At the tail of a welded machine frame, this upright ties an upper and a lower rail of 40 mm square tube whose facing sides are 270 mm apart, both centred 322 mm to the side of the machine's axis. It stands against the front face of a ring, where the domed end of an air tank bulges to 300 mm from the axis, and may reach out to 355 mm. Up to 3.6 kN presses along it; the frame is welded and painted for outdoor use, and 60 uprights a year are needed.

3.6 kN is little for any tube that can be welded here, so room and stock decide. A 40 x 40 x 4 mm square tube has the rails' width, so its sides lie flush with theirs and the welds are plain. Its section of about 555 mm² carries the load at 6.5 MPa.

Centred on the rails, its inner face is 302 mm from the axis. The tube's rounded corner comes where the tank bulges most, which leaves about 3 mm between them. A 50 mm tube on the same centre would hit the tank.

It is S235, sawn square to 270 mm, with no other shaping at the ends. Both ends are closed by welding, so a 4 mm hole at mid-length lets the hot air out. Left open outdoors, it would let in water that can't drain from the 135 mm below it, and the tube would rust from inside. So a spot of weld closes it once the frame has cooled. The hole faces the tank, so this is done before the tank goes in and the frame is painted. The tank's end curves away to about 14 mm from the hole, so the bead needn't be ground off.

The part in OpenSCAD (millimetres):

```openscad
// End bar. X runs up the bar from its lower end, and -Z, where the vent opens, faces the machine's axis.

$fn = 96;

TUBE = 40;
TUBE_WALL = 4;
TUBE_CORNER = 5;
SIDE_Z = 155;
END_BAR_L = 2 * SIDE_Z - TUBE;

module rounded_square(size, r) {
    offset(r = r)
        square(size - 2 * r, center = true);
}

module square_tube(length) {
    rotate([90, 0, 90])
        linear_extrude(height = length)
            difference() {
                rounded_square(TUBE, TUBE_CORNER);
                rounded_square(TUBE - 2 * TUBE_WALL, TUBE_CORNER - TUBE_WALL);
            }
}

module make_bar(length) {
    difference() {
        square_tube(length);
        translate([length / 2, 0, -TUBE])
            cylinder(d = 4, h = TUBE);  // welded shut once the frame has cooled
    }
}

make_bar(END_BAR_L);
```
